Two vacuum blocks of a carton gripper hang side by side below a robot's tool stem, and this part joins them. From the stem's axis, the stem offers a foot 84 mm across with a spigot 30 mm in diameter and 3 mm long, and four 6.6 mm holes on a 68 mm circle, in line with both axes; the blocks' centres lie at x = ±68 mm, each with four M5 threads 20 mm to either side in x and at y = ±40 mm, and on top of each block an ejector begins at y = 59 mm. A block may have to carry the whole carton, 400 N with the arm's acceleration, every gram counts at the end of the arm, and the yearly need is 120.

A flat plate is enough, because stem and blocks have flat, parallel faces. I take 6061 in 6.35 mm, cut by laser, with the clearance holes drilled and the threads tapped in a jig.

The worst case is one block carrying all 400 N, 68 mm from the axis. At the stem's outer screw the lever is 34 mm: 400 x 34 / (104 x 6.35² / 6) = 19 MPa, far below what 6061 bears. The thickness is set by the four M6 threads, which need about one diameter of metal.

In y the plate is 110 mm long, which stops 4 mm short of the ejectors and leaves 15 mm beyond the M5 screws. In x, 200 mm leaves 12 mm beyond them. The blocks reach further out, but gain nothing from more plate.

A 30.6 mm hole takes the stem's spigot.

CAD program (CadQuery, mm):

```python
"""Bridge plate."""

import math
import cadquery as cq

PLATE_6 = 6.35
CLEAR = {3: 3.4, 4: 4.5, 5: 5.5, 6: 6.6, 8: 9, 10: 11, 12: 13.5, 16: 17.5}


def ring(circle, count, start=0):
    return [(circle / 2 * math.cos(a), circle / 2 * math.sin(a)) for a in (math.radians(start + 360 * k / count) for k in range(count))]


STEM_CIRCLE = 68
BRIDGE, BRIDGE_SCREWS = (200, 110), [(x, y) for x in (-20, 20) for y in (-40, 40)]
BLOCK_X = 68

STEM_BOLTS = ring(STEM_CIRCLE, 4)

plate = (
    cq.Workplane("XY")
    .box(*BRIDGE, PLATE_6, centered=(True, True, False))
    .edges("|Z")
    .fillet(8)
)
plate = (
    plate.cut(cq.Workplane("XY").circle(30.6 / 2).extrude(PLATE_6))
    .cut(cq.Workplane("XY").pushPoints(STEM_BOLTS).circle(6 / 2).extrude(PLATE_6))
    .cut(
        cq.Workplane("XY")
        .pushPoints([(side * BLOCK_X + x, y) for side in (-1, 1) for x, y in BRIDGE_SCREWS])
        .circle(CLEAR[5] / 2)
        .extrude(PLATE_6)
    )
)

result = plate
```
